Each axis of a solar tracker needs a coupling from its gearbox shaft to the bracket that the shaft turns. The shaft is 6 mm across with a flat 2.5 mm from its axis, and ends 14 mm from the gearbox's mounting face; the flat covers the last 11 mm. A fixed 3 mm plate lies on that face. Four screw heads stand on it, 5.5 mm wide and 3 mm high, the nearest 12.7 mm from the axis. The turned bracket, 3 mm thick, has its near face 18 mm from the mounting face, a 7.5 mm centre hole and four M3 threads on a 24 mm circle. The coupling passes 5 N m in a jam and 2.7 N m of bending, outdoors, and must come off with a hex key. With two per tracker, 6,000 are made a year.

A flanged sleeve, turned from free-cutting 11SMnPb30 and nickel-plated against rain, covers both ends of the job. It is 13 mm long and starts 2 mm above the fixed plate.

The 16 mm body passes between the gearbox screw heads with about 2 mm to spare. The 32 mm flange, 3 mm thick, lies well above them. Its four 3.4 mm holes take M3 screws from below; in a jam each carries 5/(4 × 0.012) = 104 N. A 7.2 mm pilot centres the bracket.

The 6 mm bore is 9 mm deep, and the shaft's end stops on its shoulder, which sets the height. A 4.5 mm hole runs on through. Two M4 threads, 90 degrees apart at 5.5 mm height, have 5 mm of wall each. One screw sits on the flat and carries the torque; the other takes up the play.

CAD program (CadQuery, mm):

```python
"""Hub. z = 0 is the end toward the gearbox. The shaft's end stops on the bore's shoulder."""

from math import cos, radians, sin
import cadquery as cq

SHEET = 3
TURN_CENTRE_HOLE = 7.5
M3_CLEAR = 3.4
LEAD_IN = 0.3  # chamfer on turned ends and bores
HUB_D = 16
HUB_L = 13
HUB_FLANGE = 32
HUB_FLANGE_T = 3
HUB_PCD = 24
HUB_GAP = 2  # over the bracket that carries the gearbox
HUB_SCREW_Z = 5.5
HUB_SCREW_ANGLE = -45
HUB_THROUGH = 4.5
HUB_PILOT = TURN_CENTRE_HOLE - 0.3  # centres its bracket
HUB_PILOT_H = 1.2
HUB_FOOT = SHEET + HUB_GAP
SHAFT_D = 6
SHAFT_OUT = 14


def polar(r, angle):
    return r * cos(radians(angle)), r * sin(radians(angle))


HUB_HOLES = [polar(HUB_PCD / 2, 90 * k) for k in range(4)]

top = cq.Workplane("XY", origin=(0, 0, HUB_L))
hub = (
    cq.Workplane("XY")
    .circle(HUB_D / 2)
    .extrude(HUB_L)
    .union(top.circle(HUB_FLANGE / 2).extrude(-HUB_FLANGE_T))
    .union(top.circle(HUB_PILOT / 2).extrude(HUB_PILOT_H))
    .cut(cq.Workplane("XY").circle(SHAFT_D / 2).extrude(SHAFT_OUT - HUB_FOOT))
)
rim = hub.edges("%CIRCLE").edges(cq.selectors.RadiusNthSelector(-1))
hub = hub.faces("<Z or >Z").edges().add(rim).chamfer(LEAD_IN)
hub = hub.faces(">Z").workplane(origin=(0, 0, 0)).hole(HUB_THROUGH)
hub = hub.faces(">Z").workplane(origin=(0, 0, 0)).pushPoints(HUB_HOLES).hole(M3_CLEAR)

screw = cq.Workplane("YZ", origin=(0, 0, HUB_SCREW_Z)).circle(4 / 2).extrude(HUB_D)  # M4
for angle in (HUB_SCREW_ANGLE, HUB_SCREW_ANGLE + 90):
    hub = hub.cut(screw.rotate((0, 0, 0), (0, 0, 1), angle))

result = hub
```
